Two of these hold the camshaft bearings of an oil-filled gearbox. Adjusted together from outside, with the oil in, they must shift the shaft sideways by up to 0.3 mm either way, then hold it against 6 kN of bearing load. Distances run outward from the cam's middle. The housing bore is 75 H7, its axis 0.5 mm below the shaft's; a 99 mm recess runs from 66 to the wall's face at 80, with twelve M6 threads in its floor, 30° apart on an 87 mm circle. The bearing's outer ring is 62 mm across, from 48.25 to 62.25. An M70 x 1.5 retainer, its thread starting at 71.5, presses on that ring, and a lock ring jams against the sleeve at 80.5, covering the recess. Production is 1,200 a year.

The outside is 74.98 mm and the bore lies 0.5 mm off its centre, so rotation becomes sideways movement. A shift of 0.3 mm takes 37° of turn and lowers the shaft by 0.1 mm.

Six slots, each allowing 15° either way, give 0.13 mm. For more, the screws move to the next threads, 30° round, so every angle can be clamped. The screws pull along the axis and do not disturb the setting; I estimate 7.5 kN of friction, to be tested.

The flange is 98 across and 7 thick. M6 heads on it end at 79, below the lock ring. The collar inside them is 76 across, which leaves 2.5 mm of wall over the thread on its thin side. Two M6 holes take a face spanner or, with the sleeve turned 15° so that they clear the threads in the recess's floor, jacking screws. A dimple marks the angle.

An O-ring groove, 1.6 deep for 2 mm cord, keeps the oil in during setting. Cast iron is sand cast with stock, turned outside, then bored in offset jaws.

The model, in CadQuery:

```python
"""Eccentric sleeve. The origin is on the axis of the outside; the bore is off centre toward the mark. The jacking holes also take a face spanner."""

import math
import cadquery as cq

WIDTH = 160
SIDE = WIDTH / 2
EDGE = 1
BREAK = 0.5
SLIP = 0.02
SEAT_Y = 66
INPUT_BORE_D = 75
SLEEVE_TAP_D = 6
SLEEVE_SCREW_HOLE = 6.6
SMALL_OD = 62  # 30206
GLAND_W = 2.65
GLAND_DEPTH = 1.6
RELIEF_W = 2.65
CONE_Y = 45
ECCENTRIC, SLOT_SWING = 0.5, 15  # turning both sleeves moves the shaft sideways
SLEEVE_FLANGE, SLEEVE_CIRCLE, SLEEVE_COLLAR, SLEEVE_GLAND_Y, CLAMP_Y, COLLAR_Y = 98, 87, 76, 60, 73, SIDE + 0.5
RETAINER_D = 70
RING_D = 100
RETAINER_THREAD = 9
SLEEVE_OUT = [(INPUT_BORE_D - SLIP, CONE_Y, EDGE), (INPUT_BORE_D - SLIP, SEAT_Y), (SLEEVE_FLANGE, SEAT_Y),
              (SLEEVE_FLANGE, CLAMP_Y), (SLEEVE_COLLAR, CLAMP_Y), (SLEEVE_COLLAR, COLLAR_Y)]
SLEEVE_MOUTH = [(SMALL_OD - 2, CONE_Y + 3), (SMALL_OD + 4, CONE_Y)]
SLEEVE_STEP_Y = COLLAR_Y - RETAINER_THREAD - RELIEF_W
SLEEVE_IN = [(RETAINER_D, COLLAR_Y, BREAK), (RETAINER_D, SLEEVE_STEP_Y), (SMALL_OD, SLEEVE_STEP_Y, EDGE), (SMALL_OD, CONE_Y)]
SLEEVE_SCREWS, JACK_HOLES = 6, 2
MARK, MARK_D, MARK_DEPTH = (0, -SLEEVE_CIRCLE / 2), 5, 1


def turned(rows):
    """A turned piece from the diameters and heights of its half section, with its chamfers."""
    points = []
    for i, row in enumerate(rows):
        corner = cq.Vector(row[0] / 2, row[1])
        if len(row) == 2:
            points.append(corner)
            continue
        for beside in (rows[i - 1], rows[(i + 1) % len(rows)]):
            along = cq.Vector(beside[0] / 2, beside[1]) - corner
            points.append(corner + along.normalized() * row[2])
    return cq.Workplane("XZ").polyline(points).close().revolve(360, (0, 0, 0), (0, 1, 0))


def groove(d, z, depth=GLAND_DEPTH, width=GLAND_W):
    """The cutter for a groove in diameter d from z upward; a negative depth goes outward from a bore."""
    mouth, floor = d + math.copysign(BREAK, depth), d - 2 * depth
    return turned([(floor, z), (mouth, z), (mouth, z + width), (floor, z + width)])


def polar(r, angle):
    """The point at radius r and an angle in degrees."""
    return r * math.cos(math.radians(angle)), r * math.sin(math.radians(angle))


bore = turned([(0, CONE_Y), (0, COLLAR_Y + 1), (RING_D, COLLAR_Y + 1), (RING_D, COLLAR_Y), *SLEEVE_IN])
bore = bore.union(
    cq.Workplane("XY", origin=(0, 0, SLEEVE_STEP_Y)).circle(RETAINER_D / 2 + BREAK).extrude(RELIEF_W)
)

inner, outer = (SLEEVE_CIRCLE - SLEEVE_SCREW_HOLE) / 2, (SLEEVE_CIRCLE + SLEEVE_SCREW_HOLE) / 2
slot = (
    cq.Workplane("XY", origin=(0, 0, SEAT_Y))
    .moveTo(*polar(inner, -SLOT_SWING))
    .threePointArc((inner, 0), polar(inner, SLOT_SWING))
    .tangentArcPoint(polar(outer, SLOT_SWING), relative=False)
    .threePointArc((outer, 0), polar(outer, -SLOT_SWING))
    .tangentArcPoint(polar(inner, -SLOT_SWING), relative=False)
    .close()
    .extrude(CLAMP_Y - SEAT_Y)
)

sleeve = (
    turned([*SLEEVE_MOUTH, *SLEEVE_OUT, (SLEEVE_MOUTH[0][0], COLLAR_Y)])
    .cut(groove(INPUT_BORE_D, SLEEVE_GLAND_Y))
    .cut(bore.translate((0, -ECCENTRIC, 0)))
)
for i in range(SLEEVE_SCREWS):
    sleeve = sleeve.cut(slot.rotate((0, 0, 0), (0, 0, 1), i * 360 / SLEEVE_SCREWS))
sleeve = (
    sleeve.copyWorkplane(cq.Workplane("XY", origin=(0, 0, CLAMP_Y)))
    .polarArray(SLEEVE_CIRCLE / 2, 30, 360, JACK_HOLES)
    .hole(SLEEVE_TAP_D)
    .pushPoints([MARK])
    .hole(MARK_D, MARK_DEPTH)
)

result = sleeve
```
